The right side of an outdoor cabinet needs a rounded cover, 200 a year. Datum: the floor under the cabinet's middle; x right, y to the rear, z up.

- It starts on a plinth at z = 48.
- At front and rear it ends at x = 140, y = ±404. Metal rails lie behind both edges from x = 140.5 to 162, leaning back 5° outward.
- Above z = 750 its front edge swings outward, round a curved front panel.
- The lid's plane passes z = 1136 at y = 404 and falls 12° to the front. A 6 mm light strip runs between lid and shell, its middle 2.5 mm under that plane. It goes on down the front edge, between shell and front panel, with its middle at x = 137 below z = 760.
- A hinge housing, 128 × 96 mm with 8 mm corners, pokes through at y = -22, z = 835. Its long side rises 27° to the rear.
- A folded wing's pad rests at x = 344, y = 31, z = 565.

Sun, rain, frost.

This is a cover about a metre high, curved both ways, in small numbers. Vacuum forming makes it on one single-sided tool; an injection mould of that size would not pay at 200 a year. ASA keeps its colour and toughness in sunlight.

The sheet starts at 3/16 inch and is 3.3 mm after stretching. The side bulges to x = 344 at z = 585, which stiffens it and meets the wing's pad. The seams continue the rails' 5° lean, so the shell also comes off its tool sideways, and tape can bond it to the rails over a flat.

Forming leaves a rim of waste, so all edges are routed afterwards: the foot, the slope 5.5 mm under the lid's plane, the swept front edge and the hinge window. The window is 130 × 98 mm with 9 mm corners, which leaves 1 mm round the housing for a soft seal.

The part in FreeCAD (millimetres):

```python
"""Right shell."""

import math
import FreeCAD as App
import Part
from FreeCAD import Vector

X, Z = Vector(1, 0, 0), Vector(0, 0, 1)
SIDES = (-1, 1)


def sin(degrees):
    return math.sin(math.radians(degrees))


def cos(degrees):
    return math.cos(math.radians(degrees))


def tan(degrees):
    return math.tan(math.radians(degrees))


HEIGHT, FRONT = 1136, 404
BARREL = [(20, 324), (585, 344), (1150, 324)]  # height, half width
FULLNESS = 1.1  # weight of the conic that rounds each corner of the plan
SEAM_X, FACET_X, FACET_DRAFT = 140, 170, 5  # the shells lean off their forming tool at the seams
SHELL_WALL = 3.3  # formed from 3/16 inch sheet
TOP_SLOPE = 12
TOP = App.Placement(Vector(0, 0, HEIGHT - FRONT * tan(TOP_SLOPE)), App.Rotation(X, TOP_SLOPE))
PLINTH_TOP = 48
STRIP_D, STRIP_SINK, STRIP_X = 6, 2.5, 137
FASCIA_Z, BROW_Z = 460, 843
BROW_R1 = 600
BROW_A1 = 7.5
BROW_LAND = 3
BROW_R2 = 60
S_BROW = BROW_Z - FASCIA_Z
S_LAND = S_BROW + BROW_R1 * math.radians(BROW_A1)
S_CURL = S_LAND + BROW_LAND
NECK = [(300, STRIP_X), (340, 139.5), (376, 145), (413, 156), (432, 165), (451, 178)]  # station, x of the light line
HINGE_X, HINGE_Y, HINGE_Z, HINGE_LEAN = 337, -25, 840, 27
COWL_HALF = 64
COWL_LOW = -54
COWL_HIGH = 42
COWL_R = 8
HINGE = App.Placement(Vector(HINGE_X, HINGE_Y, HINGE_Z), App.Rotation(X, HINGE_LEAN))


def curve(points, start, end):
    """A fair curve through points, with its directions at both ends."""
    points = [Vector(x, y, 0) for x, y in points]
    steps = [(b - a).Length for a, b in zip(points, points[1:])]
    slopes = [(b - a) * (1 / h) for a, b, h in zip(points, points[1:], steps)]
    start, end = start * (1 / start.Length), end * (1 / end.Length)
    # the directions at the inner points that keep the curvature continuous
    tangents = [start, *slopes[1:], end]
    for _ in range(80):
        for i in range(1, len(steps)):
            before = (slopes[i - 1] * 3 - tangents[i - 1]) * steps[i]
            after = (slopes[i] * 3 - tangents[i + 1]) * steps[i - 1]
            tangents[i] = (before + after) * (0.5 / (steps[i - 1] + steps[i]))
    poles, knots = [points[0]], [0.0]
    for i, h in enumerate(steps):
        poles += [points[i] + tangents[i] * (h / 3), points[i + 1] - tangents[i + 1] * (h / 3)]
        knots.append(knots[-1] + h)
    poles.append(points[-1])
    mults = [4] + [2] * (len(knots) - 2) + [4]
    spline = Part.BSplineCurve()
    spline.buildFromPolesMultsKnots(poles, mults, knots, False, 3)
    return spline


def spaced(line, count):
    """The parameters that divide a curve into equal lengths."""
    length = line.length()
    return [line.parameterAtDistance(length * k / count, line.FirstParameter) for k in range(count + 1)]


def half_width(z):
    (z0, low), (z1, widest), _ = BARREL
    return widest - (widest - low) * ((z - z1) / (z0 - z1)) ** 2


def corner(half, inset=0):
    """The three poles of the conic at the rear right corner of the plan."""
    y = FRONT - inset - (FACET_X - SEAM_X) * tan(FACET_DRAFT)
    return (FACET_X, y), (half - inset, y - (half - inset - FACET_X) * tan(FACET_DRAFT)), (half - inset, 0)


def on_corner(poles, t):
    weights = ((1 - t) ** 2, 2 * FULLNESS * t * (1 - t), t * t)
    return [sum(w * p[i] for w, p in zip(weights, poles)) / sum(weights) for i in (0, 1)]


def plan_x(y, z, inset):
    """How far out the skin lies at y and z."""
    poles, low, high = corner(half_width(z), inset), 0, 1
    for _ in range(30):
        t = (low + high) / 2
        low, high = (t, high) if on_corner(poles, t)[1] > abs(y) else (low, t)
    return on_corner(poles, t)[0]


def conic(poles):
    bezier = Part.BezierCurve()
    bezier.setPoles(poles)
    bezier.setWeight(2, FULLNESS)
    return bezier.toShape()


def plan_side(z, half, inset, from_x):
    """The right side of the plan: a flat facet at each seam, and a conic round each corner."""
    poles = corner(half, inset)
    seam = (from_x, poles[0][1] + (FACET_X - from_x) * tan(FACET_DRAFT))
    ahead, behind = ([Vector(x, s * y, z) for x, y in (seam, *poles)] for s in SIDES)
    return Part.Wire([
        Part.makeLine(ahead[0], ahead[1]),
        conic(ahead[1:]),
        conic(behind[:0:-1]),
        Part.makeLine(behind[1], behind[0]),
        Part.makeLine(behind[0], ahead[0]),
    ])


def barrel(inset, from_x, z0, z1):
    sections = [plan_side(z, half_width(z), inset, from_x) for z in (z0, (z0 + z1) / 2, z1)]
    return Part.makeLoft(sections, True, False)


def brow(station, depth=0):
    """The point at a station (a length along the front panel's face from its lower edge at z = 460), so deep under that face (x = 0, y back from the front)."""
    first = math.degrees(min(max(station - S_BROW, 0), S_LAND - S_BROW) / BROW_R1)
    land = min(max(station - S_LAND, 0), BROW_LAND)
    lean = first + math.degrees(max(station - S_CURL, 0) / BROW_R2)
    y = BROW_R1 * (1 - cos(first)) + land * sin(first) + BROW_R2 * (cos(first) - cos(lean))
    z = FASCIA_Z + min(station, S_BROW) + BROW_R1 * sin(first) + land * cos(first) + BROW_R2 * (sin(lean) - sin(first))
    return Vector(0, y + depth * cos(lean), z - depth * sin(lean))


def neckline():
    """(station, x) of the light line's middle, from where it leaves the upright to where it reaches the top."""
    rest = []
    for s in (470, 485, 500, 512, 524, 536):
        p = brow(s, STRIP_SINK)
        rest.append((s, plan_x(FRONT - p.y, p.z, STRIP_SINK)))
    return curve(NECK + rest, X, Vector(1, 0.9, 0))


def light_line():
    """Points on the right half of the light line, from the neck to the top."""
    line = neckline()
    points = [line.value(u) for u in spaced(line, 16)]
    return [Vector(p.y, -FRONT, 0) + brow(p.x, STRIP_SINK) for p in points]


def beside(line, distance, count):
    """Points at a distance to the left of a flat curve."""
    points = []
    for u in spaced(line, count):
        point, tangent = line.getD1(u)
        points.append(point + Z.cross(tangent) * (distance / tangent.Length))
    return points


def shell_neck():
    """The shell's front edge as seen from the front, in x and z."""
    line = Part.BSplineCurve()
    line.interpolate([Vector(p.x, p.z, 0) for p in light_line()])
    points = beside(line, -STRIP_D / 2, 16)
    return [Vector(SEAM_X - 0.2, points[0].y - 15, 0), *points[1:], points[-1] + Vector(40, 18, 0)]


WINDOW_SIZE = (2 * COWL_HALF + 2, COWL_HIGH - COWL_LOW + 2, COWL_R + 1)
SHELL_TOP = -STRIP_SINK - STRIP_D / 2


def make_neck_cut():
    y = -FRONT - 5
    neck = [Vector(p.x, y, p.y) for p in shell_neck()]
    spline = Part.BSplineCurve()
    spline.interpolate(neck)
    outline = Part.makePolygon([
        neck[-1],
        Vector(neck[-1].x, y, HEIGHT),
        Vector(SEAM_X - 20, y, HEIGHT),
        Vector(SEAM_X - 20, y, neck[0].z),
        neck[0],
    ])
    face = Part.Face(Part.Wire([spline.toShape(), *outline.Edges]))
    return face.extrude(Vector(0, 110, 0))


def make_window():
    width, height, radius = WINDOW_SIZE
    middle = (COWL_LOW + COWL_HIGH) / 2
    window = Part.makeBox(40, width, height, Vector(-20, -width / 2, middle - height / 2))
    window = window.makeFillet(radius, [e for e in window.Edges if e.BoundBox.XLength > 39])
    return window.transformed(HINGE.toMatrix())


def make_right_shell():
    shell = barrel(0, SEAM_X, BARREL[0][0], BARREL[2][0])
    shell = shell.cut(barrel(SHELL_WALL, SEAM_X - 10, 10, 1160))
    shell = shell.cut(Part.makeBox(400, 1000, PLINTH_TOP, Vector(0, -500, 0)))
    above = Part.makeBox(400, 1000, 400, Vector(0, -500, SHELL_TOP))
    shell = shell.cut(above.transformed(TOP.toMatrix()))
    shell = shell.cut(make_neck_cut())
    return shell.cut(make_window())


result = make_right_shell()
Part.show(result)
```
